- Inside a sheet-steel housing, it supports one end of the front cover and takes the screw that holds both covers down.
- Datum: the screw's axis at the underside of the front cover's strap. The housing's side wall is 10 mm to one side.
- Stacked on it: strap 1.5 mm, top cover 2.5 mm, lock washer 1.6 mm. Screw: 1/4-20 x 1/2 in, from above.
- Load: half of a 4 kg cover, plus the screw's tightening. The screw is undone whenever the table is set for other goods.
- Two round bars cross the housing and are lowered in from above. Their near faces are 27.5 mm in front of the axis and 34.5 mm behind it.
- One at each side wall, 1,200 a year. Dry, indoors.

This is a small ledge with a durable thread, so a block sawn from flat bar is enough: 20 x 30 x 8 mm in S235, tumbled, drilled, tapped and welded to the wall.

The 20 mm width puts the hole in the middle, 10 mm from the wall. The block is therefore symmetrical and fits either side.

Thickness follows from the screw. Of its 12.7 mm, 5.6 mm go through washer and covers, leaving 7.1 mm in the block. That is more than five threads, enough for a screw that is undone often, and the tip stays inside the 8 mm.

Along the wall the block is 30 mm long. It leaves 12.5 mm to the front bar and 19.5 mm to the rear one, so both can be lowered past it. The thread is masked when the housing is powder coated.

The part in FreeCAD (millimetres):

```python
"""Cover bracket. Origin: top of the tapped hole."""

import FreeCAD as App
import Part
from FreeCAD import Vector

IN = 25.4
MAST_T = 2.5
BASE_W = 533
RAIL_T = 6
MAST_W = BASE_W - 2 * RAIL_T
WALL_X = MAST_W / 2 - MAST_T
SCREW_X = 248
BRACKET_W, BRACKET_L, BRACKET_T = 20, 30, 8
UNC_1_4 = (IN / 4, IN / 20)

bracket = Part.makeBox(
    BRACKET_W, BRACKET_L, BRACKET_T,
    Vector(WALL_X - SCREW_X - BRACKET_W, -BRACKET_L / 2, -BRACKET_T),
)
hole = Part.makeCylinder(UNC_1_4[0] / 2, BRACKET_T + 2, Vector(0, 0, -BRACKET_T - 1))

result = bracket.cut(hole)
Part.show(result)
```
